- Job: one of four equal sides that spread the bending load of a gantry post into its foot plate.
- Datum: post centre, top of the foot plate.
- Post: square tube, 160 mm across, its corners rounded to 16 mm, standing on the plate.
- Anchor nuts on 30 mm washers sit 185 mm from the centre on two sides and 240 mm on the other two. Nothing may reach further out from the centre than the nearer washers allow, 170 mm.
- Load: up to 5 kN m at the foot in a hard stop, in either direction.
- Indoors, damp clay dust; feet and cables brush against it.
- 160 a year.

Without help, the foot plate would bend over the 105 mm between the post's face and the nearest anchor. A sloping plate on each side brings the load out to 160 mm from the centre, which leaves 25 mm to the anchor's axis and 10 mm to its washer.

Each side is a flat trapezium laser-cut from 6 mm S235, 314 mm wide at the foot, 166 mm at the top and 481 mm long. It leans about 9° and meets the post 475 mm above the foot plate. The post's corners are round and the ring's are not, so an opening 6.6 mm across stays at each corner of the top. Left open, it would let damp dust settle behind the plates, where no paint reaches. So the weld along the top runs on round the post's corners and fills all four openings, each in short beads from its sides to its middle, and the last one once the post has cooled.

All four are the same piece because the outline is not symmetrical. One edge runs 6 mm further and laps over the neighbour's edge. The other stops 0.15 mm short of the next plate at the inner face; as the plates lean and the edge is cut square, only 0.01 mm of that is left at the outer face. A plate that is cut a little wide is slid sideways along the post's face until it clears, so the ring closes without filing and leaves a corner to weld. Only the lapping edge and the top edge stay open to hands and cables, so only these are broken, by 0.5 mm.

The part in FreeCAD (millimetres):

```python
"""Skirt plate. Each of the four plates laps over its neighbour's edge; the lapping edge and the upper one lie open, and are broken.

Drawn lying flat on its inner face: the foot edge is at y = 0, and the post's centre line at x = 0.
"""

import math
import FreeCAD as App
import Part
from FreeCAD import Vector

EDGE_BREAK = 0.5
POST_W = 160  # its corners are round: weld fills the opening that this leaves at each upper corner of the ring
FOOT_T = 25
SKIRT_T, SKIRT_TOP, SKIRT_FOOT, SKIRT_GAP = 6, 500, 154, 0.15
SKIRT_RISE, SKIRT_RUN = SKIRT_TOP - FOOT_T, SKIRT_FOOT - POST_W / 2
SKIRT_L = math.hypot(SKIRT_RISE, SKIRT_RUN)
SKIRT_CORNERS = [(SKIRT_GAP - SKIRT_FOOT, 0), (SKIRT_FOOT + SKIRT_T, 0), (POST_W / 2 + SKIRT_T, SKIRT_L), (SKIRT_GAP - POST_W / 2, SKIRT_L)]

points = [Vector(x, y, 0) for x, y in SKIRT_CORNERS]
plate = Part.Face(Part.makePolygon(points + points[:1])).extrude(Vector(0, 0, SKIRT_T))

outer = [e for e in plate.Edges if e.CenterOfMass.z > SKIRT_T - 0.01]
lapping = max(outer, key=lambda e: e.CenterOfMass.x)
upper = max(outer, key=lambda e: e.CenterOfMass.y)

result = plate.makeChamfer(EDGE_BREAK, [lapping, upper])
Part.show(result)
```
